Three of a hexacopter's six rotors turn clockwise, seen from above. This is their propeller; 1,500 a year are needed.

- Thrust 19 N upward at 6,400 rpm, for about 0.39 N m.
- The neighbouring rotors' axes are 405 mm away, with discs of the same size at the same height; the discs must not overlap.
- It sits on a flat motor face 19 mm across, centred by a 4 mm shaft that stands 6.5 mm above that face.
- A cap 19 mm across clamps it from above. The cap's pilot takes up to 3 mm of the shaft.
- Two M3 screws, 12 mm apart across the shaft, go through the cap and the propeller into the motor.
- The motor's bell is 46 mm across, and its top lies 3.7 mm below the seat.
- Outdoors, dry, strong sun; knocks in handling.

Thrust per watt grows with diameter, and the neighbours cap it at 405 mm. At 381 mm, 24 mm of air remains between discs.

Glass-filled nylon, injection moulded, repeats the twisted blade at 1,500 a year and takes knocks. It is less stiff than a laminated blade, so thrust must be measured.

Blade angle falls from about 20° near the root to 7° at the tip, close to a 140 mm pitch along the working part. The chord is widest, 37 mm, at 56 mm radius and narrows to 6 mm at the tip.

Thickness goes from 4.2 mm inboard to 1 mm at the tip. The narrow neck beside the hub governs: 9.5 N per blade, acting some 120 mm farther out, would alone bend it to roughly 60 MPa. The blade's centrifugal pull, about 410 N at 6,400 rpm, adds 10 MPa of tension over the neck's 40 mm². It acts some 4.4 mm above the neck's middle, though, and so bends the neck down with 1,800 N mm against the thrust's 1,140 up. That leaves about 35 MPa of bending, 45 MPa in all; moist glass-filled nylon breaks at about 100. Heat and fatigue lower that, so the thrust test must also show that the neck lasts.

The hub is 19 mm across like its seat, and 4.5 mm thick, so 2 mm of shaft still enters the cap. The 4.05 mm bore and two 3.2 mm holes are drilled after moulding.

CAD program (CadQuery, mm):

```python
"""CW propeller."""

import math
import cadquery as cq

M3_CLEAR = 3.2
BELL_HUB_D = 19
PROP_HUB_T, PROP_BORE, PROP_SCREW_X = 4.5, 4.05, 6  # the usual hub: 4 mm bore, two M3 at 12 mm
BLADE = [  # radius, chord, blade angle, height of the chord's middle, thickness; the root is thickened for nylon
    (6, 13, 0, 2.2, 4), (11, 13.5, 2, 2.25, 4.1), (18, 17, 13, 3.0, 4.2), (27, 25, 20, 4.2, 3.8), (39, 33, 21, 5.2, 3.2),
    (56, 37, 19, 5.5, 2.6), (80, 35, 15.5, 5.6, 2.2), (108, 30.5, 11.5, 5.8, 1.9), (135, 25, 9.5, 6.0, 1.7),
    (158, 20, 8, 6.3, 1.5), (174, 15.5, 7.5, 6.9, 1.3), (184, 11, 7, 7.9, 1.2), (190.5, 6, 7, 9.0, 1.0)]
BLADE_EDGE, CAMBER = 0.8, 0.035


def polar(r, degrees):
    return r * math.cos(math.radians(degrees)), r * math.sin(math.radians(degrees))


PROP_SCREWS = [(-PROP_SCREW_X, 0), (PROP_SCREW_X, 0)]


def blade_line(row, u):
    """The camber line's (y, z) at the fraction u of the chord, from the leading edge."""
    _, chord, angle, height, _ = row
    y, z = polar(chord * (0.5 - u), angle)
    return y, height + z + CAMBER * chord * 4 * u * (1 - u) * min(angle / 10, 1)


def blade_section(row):
    stations = (0, 0.08, 0.2, 0.35, 0.5, 0.65, 0.82, 1)
    half = [BLADE_EDGE / 2 + (row[4] - BLADE_EDGE) / 2 * math.sin(math.pi * u ** 0.75) for u in stations]
    line = [blade_line(row, u) for u in stations]
    back, face = ([(y, z + side * h) for (y, z), h in zip(line, half)] for side in (1, -1))
    return (
        cq.Workplane("YZ", origin=(row[0], 0, 0))
        .spline(back)
        .lineTo(*face[-1])
        .spline(face[::-1])
        .close()
        .val()
    )


def make_ccw_propeller():
    blade = cq.Workplane(obj=cq.Solid.makeLoft([blade_section(row) for row in BLADE]))
    return (
        cq.Workplane("XY")
        .circle(BELL_HUB_D / 2)
        .extrude(PROP_HUB_T)
        .union(blade)
        .union(blade.rotate((0, 0, 0), (0, 0, 1), 180))
        .pushPoints([(0, 0)])
        .circle(PROP_BORE / 2)
        .cutThruAll()
        .pushPoints(PROP_SCREWS)
        .circle(M3_CLEAR / 2)
        .cutThruAll()
    )


result = make_ccw_propeller().mirror("XZ")
```
